This basin takes one 1.9 L pour of cold water in a coffee brewer's head and drains it to a tank behind. Datums: x from the centre plane, y back from the head's front, h up from its underside.

- Support: two ledges, tops at h 107, inner edges at x ±88.8, y 56 to 226. Side walls at x ±94.3; cover at h 111.
- Water enters over x ±74, y 35 to 91.
- Keep y 0 to 43 free up to h 57, for terminals.
- Below: a pipe, up to 13.5 mm across, along x 0 at h 30; its front elbow, at y 80, reaches h 37.
- Rear wall, near y 251, takes three fittings: drain 18 mm at x −22, h 44; fill 10.2 mm at x −64, h 102; vent 8 mm at x 20, h 103.
- Surplus leaves through a 19 × 57 mm floor slot at x 36, y 203, never by the vent.
- Some steam. 3,000 yearly.

The basin must hold a full pour in a shallow space, empty itself and overflow safely. Polypropylene stands the steam, and one injection moulding includes the drain sump and the overflow, which would be welded pieces in sheet.

The tub is 176 × 222 mm at the top and 71.5 mm deep, with 2 mm walls and 1.5° of draft. Its rim stands out 5 mm each side to hang on the ledges. The front wall leans 16°, which keeps it behind the terminals.

The floor's underside is at h 37.5, just over the pipe's elbow. A sump beside the pipe goes 6 mm deeper, so the drain can sit low enough to empty the floor.

A standpipe rises to h 97, 2 mm below the vent hole and 5 mm below the fill's axis, and gives 1.94 L. It runs on down through the floor slot, which also places the basin. The three rear holes are drilled in a jig, as they lie across the mould's opening direction.

A bare vent hole would take in a fast surplus. The standpipe's mouth, 120 mm round, passes only about 1.1 L/min before the water reaches the vent hole. A second 1.9 L, poured in 20 s onto a full basin, stands 6 mm over the mouth, at the vent's axis. So a pocket is moulded round the hole, inside the rear wall. It opens only at its top, at h 107, 4 mm above that water. It is 7 mm deep from the wall, which leaves room for the fitting's end and the air, but the drill needs a stop.

The pocket's floor is at h 97, so that only a few drops can stand in it. Below it the rear wall steps in, which lets the pocket draw in the mould's opening direction and costs 9 mL of the basin.

The part in FreeCAD (millimetres):

```python
"""Basin. Hangs on the ledges by its rim. The origin is the middle of the rim's top, at y 141, h 109."""

from math import radians, tan
import FreeCAD as App
import Part
from FreeCAD import Vector

WALL = 2
INLET = (-22, -22)
VENT = (20, -38)
VENT_HOLE = 8
SCREEN_W, SCREEN_L, SCREEN_H = 19.5, 25, 107  # keeps a fast surplus out of the vent; half its length lies behind the wall
BASIN_Y, BASIN_TOP, BASIN_W, BASIN_L, BASIN_H, BASIN_R, BASIN_DRAFT = 141, 109, 176, 222, 71.5, 12, 1.5
BASIN_LEAN = 16  # puts the front wall at y 45 at h 57, behind the terminals
RIM_OVER, LEDGE_L, SUMP_W, SUMP_DEPTH = 5, 170, 33, 6
OVERFLOW_AT, OVERFLOW_W, OVERFLOW_L, OVERFLOW_H = (36, 203), 18, 56, 97  # discharges under the head
DRAIN_H, DRAIN_D, FILL_X, FILL_H, FILL_D, VENT_H = 44, 18, -64, 102, 10.2, 103  # fill and vent open above the overflow
BASIN_HOLES = [(INLET[0], DRAIN_H - BASIN_TOP, DRAIN_D), (FILL_X, FILL_H - BASIN_TOP, FILL_D), (VENT[0], VENT_H - BASIN_TOP, VENT_HOLE)]


def prism(points, direction):
    """A closed polygon, extruded."""
    return Part.Face(Part.makePolygon(points + points[:1])).extrude(direction)


def pad(w, l, r, z0, z1, at=(0, 0), draft=1, edge=0):
    """A rounded rectangle at z0 that narrows by the draft toward z1, where its edge may be rounded."""
    x, y = w / 2 - r, l / 2 - r  # the corner axes
    r1 = r - abs(z1 - z0) * tan(radians(draft))
    across = prism(
        [Vector(-x - r, -y, z0), Vector(x + r, -y, z0), Vector(x + r1, -y, z1), Vector(-x - r1, -y, z1)],
        Vector(0, 2 * y, 0),
    )
    along = prism(
        [Vector(-x, -y - r, z0), Vector(-x, y + r, z0), Vector(-x, y + r1, z1), Vector(-x, -y - r1, z1)],
        Vector(2 * x, 0, 0),
    )
    low, high = (r, r1) if z1 > z0 else (r1, r)
    corners = []
    for cx, cy, angle in [(x, y, 0), (-x, y, 90), (-x, -y, 180), (x, -y, 270)]:
        corner = Part.makeCone(low, high, abs(z1 - z0), Vector(0, 0, 0), Vector(0, 0, 1), 90)
        corner.rotate(Vector(0, 0, 0), Vector(0, 0, 1), angle)
        corner.translate(Vector(cx, cy, min(z0, z1)))
        corners.append(corner)
    block = across.multiFuse([along] + corners).removeSplitter()
    if edge:
        block = block.makeFillet(edge, [e for e in block.Edges if abs(e.BoundBox.Center.z - z1) < 0.01])
    block.translate(Vector(at[0], at[1], 0))
    return block


sump, duct, floor = (INLET[0], BASIN_L / 2 - 20), (OVERFLOW_AT[0], OVERFLOW_AT[1] - BASIN_Y), WALL - BASIN_H
crest, mouth = OVERFLOW_H - BASIN_TOP, -BASIN_TOP - 2


def tub(inset):
    """The drafted tub with its sump, as a solid set in from the outside of the walls."""
    w, l, low = BASIN_W / 2 - inset, BASIN_L / 2 - inset, inset - BASIN_H
    draft, lean = (-low * tan(radians(a)) for a in (BASIN_DRAFT, BASIN_LEAN))
    # the wedge narrows along its y, which is then turned down
    body = Part.makeWedge(-w, 0, -l, lean - l, draft - w, w, -low, l, l - draft, w - draft)
    body.rotate(Vector(0, 0, 0), Vector(1, 0, 0), -90)
    body = body.makeFillet(BASIN_R - inset, [e for e in body.Edges if e.BoundBox.ZLength > 1])
    body = body.makeFillet(4 - inset, [e for e in body.Edges if e.BoundBox.ZMax < low + 0.01])
    return body.fuse(
        pad(SUMP_W - 2 * inset, 40 - 2 * inset, 6 - inset, 0, low - SUMP_DEPTH, sump, BASIN_DRAFT, edge=2.8 - inset)
    ).removeSplitter()


vent, foot = (VENT[0], BASIN_L / 2), -BASIN_H - 1
screen = pad(SCREEN_W, SCREEN_L, 5, foot, SCREEN_H - BASIN_TOP, vent)
screen = screen.cut(pad(SCREEN_W - 6.5, SCREEN_L - 6.5, 2, 0, crest, vent))  # the pocket, open at its top

basin = pad(BASIN_W + 2 * RIM_OVER, LEDGE_L + 20, 3, 0, -WALL).fuse(tub(0)).removeSplitter()
basin = basin.cut(tub(WALL).cut(screen)).removeSplitter()
# below the pocket the rear wall steps in
basin = basin.cut(pad(SCREEN_W - 2 * WALL, SCREEN_L - 2 * WALL, 3, foot, crest - WALL, vent))

for end in (crest, mouth):  # the overflow is a standpipe that runs on through the head's floor
    basin = basin.fuse(pad(OVERFLOW_W, OVERFLOW_L, 6, floor, end, duct, 0.6)).removeSplitter()
basin = basin.cut(pad(OVERFLOW_W - 3.6, OVERFLOW_L - 3.6, 4.2, mouth, crest, duct, 0.6))

for x, z, d in BASIN_HOLES:
    basin = basin.cut(Part.makeCylinder(d / 2, 6, Vector(x, BASIN_L / 2, z), Vector(0, -1, 0)))

result = basin.removeSplitter()
Part.show(result)
```
